A folding brush head swings on ball bearings, 10 × 26 × 8 mm, each on a fixed post. Something has to keep the bearing on its post, and that small piece is yours.

The post's end lies 0.3 mm below the bearing's outer face and has an M5 thread, 10 mm deep. The screw is an M5 × 12 countersunk one, with a head 11.2 mm across. The bearing's inner ring is 15.1 mm across and stands still; seal and outer ring turn with the head and must stay free.

If the robot is laid on its side, a head pushes outward with about 50 N. Water and sun reach the place. We use 800 a year.

Only the inner ring may be clamped. The cap therefore touches it with a land 14 mm across, inside the ring's 15.1 mm, and the rest of its face stands 0.5 mm back from the turning parts. Because the post ends 0.3 mm short, the screw presses the cap on the ring and not on the post.

The cap is 17 mm across and 4 mm thick. The countersink takes the 11.2 mm head flush and still leaves 1.1 mm of straight 5.4 mm bore below it. The outer edge has a 0.8 mm chamfer, since hands pass here when the head is folded.

It is turned from 303 stainless bar in one simple job, then tumbled and passivated. This steel machines freely and needs no coating that a screw head could crack. The 50 N load is small for an M5.

CAD program (CadQuery, mm):

```python
"""Pivot cap."""

import cadquery as cq

CAP_T = 4

# A cap under an ISO 10642 M5 screw, which bears on a land of that diameter.
d, land = 17, 14

cap = (
    cq.Workplane("XY")
    .circle(land / 2)
    .extrude(0.5)
    .faces(">Z")
    .workplane()
    .circle(d / 2)
    .extrude(CAP_T - 0.5)
    .faces(">Z")
    .edges()
    .chamfer(0.8)
    .faces(">Z")
    .workplane()
    .cskHole(2 * 2.7, 2 * 5.6, 90)
)

result = cap
```
